A belt turns the screw nut that lifts a robot's 25 mm tool shaft, and this pulley sits on the nut's upper end. From the nut's end face (Ø47, six M6 threads on Ø38, 14 mm deep), the 9 mm wide 5GT belt runs centred at 6.5 mm; it comes from a 25-tooth pulley, and the ratio is 25:36. A stop stack 5.5 mm thick, a Ø34 rubber ring under a Ø44 washer, must have its top at 24 mm. The cover above has a fixed outer tube of Ø59 bore that comes down to 14 mm, and a Ø48.5 inner skirt that comes down to 26 mm. Water that drips down the shaft must not collect. Peak torque is 5.5 N m at about 2,100 rpm; 500 pulleys are made a year.

One piece has to drive the nut, seat the stop and help seal the cover. I turn it from 6061-T6, with rim, pilot and bore in one chucking so that the teeth run true to the nut, and mill the grooves afterwards.

The 36 teeth stand on a 15 mm face, which leaves room round the 9 mm belt. At peak torque the belt pulls 5.5 / 0.0286 = 192 N, under its 252 N.

Above the teeth a Ø57 rim with a Ø51 dish rises between the cover's tube and skirt, with about 1 mm or more on each side. Water that drips in lands in the dish, and nothing rubs.

The stop stack stands on the dish's floor, 18.5 mm above the nut's face. Low-head M6 screws are sunk below that floor, clear of the washer. Six 2.5 mm drains lead from their counterbores out through the rim, above the belt.

CAD program (CadQuery, mm):

```python
"""Lift pulley. z = 0 is its underside, 2 mm below the nut's end face."""

import math
import cadquery as cq

CLEAR = {2.5: 2.9, 3: 3.4, 4: 4.5, 5: 5.5, 6: 6.6}
LEAD_IN = 0.5
NUT_NOSE_D, NUT_CIRCLE, NUT_SCREW = 47, 38, 6
SIX = [30 + 60 * k for k in range(6)]
BELT_PITCH = 5
BELT_LAND = 0.57
TOOTH_R, TOOTH_DEEP, TOOTH_FLARE = 1.5, 2.2, 8
LIFT_TEETH = 36


def pitch_r(teeth):
    return teeth * BELT_PITCH / (2 * math.pi)


def tip_r(teeth):
    return round(pitch_r(teeth) - BELT_LAND, 2)


PULLEY_FACE, PULLEY_BORE = 15, 25.8
LIFT_PULLEY_H, LIFT_PULLEY_D, LIFT_PULLEY_PILOT, LIFT_PULLEY_SINK = 34, 57, 2, (10.5, 4.2)
LIFT_DISH_D, LIFT_DISH_Z, DISH_DRAIN = 51, 20.5, 2.5  # splashes run out of its counterbores and down into the arm's pocket round the nut, which has its own drain


def grooves(teeth, height):
    """The cutters for the grooves of a 5GT pulley, the first on +x."""
    root = tip_r(teeth) - TOOTH_DEEP + TOOTH_R
    flare = math.radians(TOOTH_FLARE)
    x, y = -TOOTH_R * math.sin(flare), TOOTH_R * math.cos(flare)
    spread = 3 * math.tan(flare)
    groove = (
        cq.Workplane("XY")
        .moveTo(x + 3, y + spread)
        .lineTo(x, y)
        .threePointArc((-TOOTH_R, 0), (x, -y))
        .lineTo(x + 3, -y - spread)
        .close()
        .extrude(height)
        .val()
    )
    return cq.Workplane("XY").polarArray(root, 0, 360, teeth).eachpoint(lambda loc: groove.moved(loc))


DISH_DRAIN_Z = LIFT_DISH_Z - LIFT_PULLEY_SINK[1] + DISH_DRAIN / 2 + 0.1
DISH_DRAIN_L = (LIFT_PULLEY_D - NUT_CIRCLE - LIFT_PULLEY_SINK[0]) / 2 + 1

# toothed wheel, with the pilot for the nut's nose in its underside
wheel = (
    cq.Workplane("XY")
    .circle(tip_r(LIFT_TEETH))
    .extrude(PULLEY_FACE)
    .faces("<Z")
    .workplane()
    .hole(NUT_NOSE_D, LIFT_PULLEY_PILOT)
    .faces("<Z")
    .edges(cq.selectors.RadiusNthSelector(0))
    .chamfer(LEAD_IN)
    .cut(grooves(LIFT_TEETH, PULLEY_FACE))
)

# rim and dish
rim = (
    cq.Workplane("XY", origin=(0, 0, PULLEY_FACE))
    .circle(LIFT_PULLEY_D / 2)
    .extrude(LIFT_PULLEY_H - PULLEY_FACE)
    .faces(">Z")
    .workplane()
    .hole(LIFT_DISH_D, LIFT_PULLEY_H - LIFT_DISH_Z)
    .faces(">Z")
    .edges()
    .chamfer(LEAD_IN)
)

# bore and screw holes, from the floor of the dish
pulley = (
    wheel.union(rim)
    .faces(cq.selectors.NearestToPointSelector((0, 0, LIFT_DISH_Z)))
    .workplane()
    .tag("floor")
    .hole(PULLEY_BORE)
    .workplaneFromTagged("floor")
    .polarArray(NUT_CIRCLE / 2, SIX[0], 360, len(SIX))
    .cboreHole(CLEAR[NUT_SCREW], *LIFT_PULLEY_SINK)
)

drain = (
    cq.Workplane("YZ", origin=(LIFT_PULLEY_D / 2 - DISH_DRAIN_L, 0, DISH_DRAIN_Z))
    .circle(DISH_DRAIN / 2)
    .extrude(DISH_DRAIN_L + 1)
)
for angle in SIX:
    pulley = pulley.cut(drain.rotate((0, 0, 0), (0, 0, 1), angle))

result = pulley
```
